- Supports one end of a tine's hinge pin in a scrap grab's head, and stops the pin from turning or sliding out.
- Distances run along the pin from the tine's centre plane. The head's cheek plate lies from 66 to 81 mm.
- Inside the cheek, the tine's bush flange, 54 mm across, turns with its face at 65 mm. Nothing may stand into that 1 mm gap.
- The pin is 35 mm in diameter and reaches to 127 mm. It has an 8.5 mm cross hole at 98 mm for an M8 bolt with a lock nut.
- Load: half the hinge reaction, 37.5 kN, or 48 kN if the tine is prised, in changing directions across the pin.
- The outside of the cheek is open to spanners, and to knocks from scrap.
- 300 a year.

A 15 mm cheek alone would give the pin a short seat: 37.5 kN on 35 × 15 mm is 71 MPa. The boss lengthens the seat to 45 mm, which brings it down to 24 MPa, or 30 MPa when prised.

All the extra length goes outward, because the tine's flange runs 1 mm from the cheek's inner face. The spigot is 52 mm in diameter and 15 mm long, so it ends flush there. Its 3 mm chamfer holds a weld that can be dressed flat. Outside, a 56 mm collar bears on the cheek, sets the depth and stands out 30 mm.

The 8.5 mm cross hole is 17 mm from the shoulder, which puts it at 98 mm with 13 mm of metal beyond its centre. The M8 bolt passes through boss and pin together.

S355 bar welds readily to the cheek, and the part is turned and cross-drilled. Both ends of the bore have 1 mm lead-ins for the pin.

The model, in build123d:

```python
"""Hinge lock boss."""

from build123d import *

WELD_PREP = 3  # chamfer for a weld that is dressed flush beside a bush
LEAD_IN = 1
CHEEK_T, CHEEK_IN = 15, 66
CHEEK_OUT = CHEEK_IN + CHEEK_T
HINGE_D = 35
HINGE_LOCK_Y = 98
LOCK_HOLE = 8.5
HINGE_BOSS = dict(d=56, long=30, spigot_d=52, spigot=CHEEK_T, bore=HINGE_D, lead=WELD_PREP)


def turned(profile):
    """A solid of revolution about z from its (radius, z) corners."""
    with BuildPart() as part:
        with BuildSketch(Plane.XZ):
            with BuildLine():
                Polyline(profile, close=True)
            make_face()
        revolve(axis=Axis.Z)
    return part.part


def bore_profile(bore, low, high):
    r = bore / 2
    return [(r + LEAD_IN, high), (r, high - LEAD_IN), (r, low + LEAD_IN), (r + LEAD_IN, low)]


def boss_outside(d, long, spigot_d, spigot, lead=LEAD_IN, **_):
    """The shoulder that bears on the plate is z = 0."""
    return [(spigot_d / 2 - lead, -spigot), (spigot_d / 2, lead - spigot), (spigot_d / 2, 0), (d / 2, 0), (d / 2, long - 2 * LEAD_IN), (d / 2 - 2 * LEAD_IN, long)]


HINGE_LOCK_AT = HINGE_LOCK_Y - CHEEK_OUT
size = HINGE_BOSS
lock_at = HINGE_LOCK_AT

with BuildPart() as part:
    add(turned(boss_outside(**size) + bore_profile(size["bore"], -size["spigot"], size["long"])))
    if lock_at:
        with Locations(Plane.YZ * Pos(0, lock_at)):
            Cylinder(LOCK_HOLE / 2, 2 * size["d"], mode=Mode.SUBTRACT)

result = part.part
```
